Mains supply and belt drive of a rotary plate handler sit in its round base, under a cover in two halves. Design the front half, which stays on. Sizes are in mm from the column's axis at bench level, x rearward.
- The base floor's top is at 48 and ends at radius 146; a step at 44 runs on to radius 150.
- Three M4 standoffs end at 169.5, at (-32, 90), (-95, 0) and (-36, -116).
- The rear half meets it at x = 0, over a rubber strip with a 1 mm web.
- A flange 74 across turns in the middle; a rubber trim takes 1.5 of the opening's radius and stands 2.3 above the roof, to hold spills back.
- A turntable 250 across turns above, its underside at 176.
- Supply and drive inside reach radius 135 up to 139.5, and radius 122 up to 168. The rack pods begin at radius 153.
- A 30 ml spill must not get in; surfaces are wiped with 70% ethanol.
- 150 a year, no tool above 8,000 euros.

A shell 300 mm wide and 128 mm high would need an injection mould beyond the tool limit. I thermoform it in ABS V0, a flame-retardant grade because mains parts lie inside. Roof and wall have about 2.5 times the area that they cover, so a 3 mm sheet would thin to 1.2 mm on average. A 10 mm sheet keeps about 4 mm, so a place that thins by a quarter more still has 3 mm. It is blown up before a male tool rises into it, which spreads the stretch, and its outside is milled down to 3 mm along the seam and over the whole roof, which must clear the turntable. The first shell must be measured at the seam's lower ends, where it thins most. Both halves are cut from one formed shell, so one tool serves.

The walls have 3° of draft, and a 10 mm radius leads into the roof so that the sheet does not thin sharply there. The lower edge ends at 44.5 mm, 3.5 mm below the floor's top. Water running down the wall therefore drops onto the step outside the floor's edge.

The roof lies on the standoffs with its top at 172.5 mm. Domed M4 heads, 2.2 mm high in spot faces 0.5 mm deep, stay 1.8 mm below the turntable. The 80 mm opening, less its trim, leaves 1.5 mm round the turning flange. The edge stops 0.5 mm short of the middle, which is half the strip's web.

The model, in FreeCAD:

```python
"""Base cover. The half that lies between the pods."""

import math

import FreeCAD as App
import Part
from FreeCAD import Vector

PLATE_T = 9.53
SKIN = 3
SEAM = 0.5
SKIRT_ROWS = [(33, 28), (124, 14), (135, 1.5), (139.5, 1)]  # the rack pods' skirt: height, inset; here only the first height counts, which sets the base's underside
FRAME_Z = SKIRT_ROWS[0][0] + SKIN
BASE_R = 150
BASE_Z = FRAME_Z + 12
TOWER_Z = 130
GUTTER_Z = BASE_Z - 4
DRIVE_Z, STANDOFF_H, SPOT_FACE = TOWER_Z + PLATE_T, 30, 0.5
COVER_FOOT = BASE_Z - 9
COVER_Z = DRIVE_Z + STANDOFF_H + SKIN
COVER_DRAFT = 3
COVER_R = 10
COVER_HOLE = 80
STANDOFFS = [Vector(x, y, DRIVE_Z) for x, y in [(-32, 90), (-95, 0), (-36, -116)]]


def base_cover_body(wall=0):
    top = COVER_Z - wall
    height = top - COVER_FOOT
    foot_r = BASE_R - wall
    top_r = foot_r - height * math.tan(math.radians(COVER_DRAFT))
    body = Part.makeCone(foot_r, top_r, height, Vector(0, 0, COVER_FOOT))
    rim = [e for e in body.Edges if abs(e.CenterOfMass.z - top) < 0.01]
    return body.makeFillet(COVER_R - wall, rim)


def cover_half():
    half = base_cover_body().cut(base_cover_body(SKIN))
    half = half.cut(Part.makeCylinder(COVER_HOLE / 2, COVER_Z + 1))
    keep = Part.makeBox(BASE_R, 2 * BASE_R, COVER_Z, Vector(-SEAM - BASE_R, -BASE_R, GUTTER_Z + 0.5))
    return half.common(keep)


cover = cover_half()
for p in STANDOFFS:
    cover = cover.cut(Part.makeCylinder(5 / 2, STANDOFF_H + SKIN + 1, p))
    cover = cover.cut(Part.makeCylinder(9 / 2, SPOT_FACE + 1, Vector(p.x, p.y, COVER_Z - SPOT_FACE)))

result = cover
Part.show(result)
```
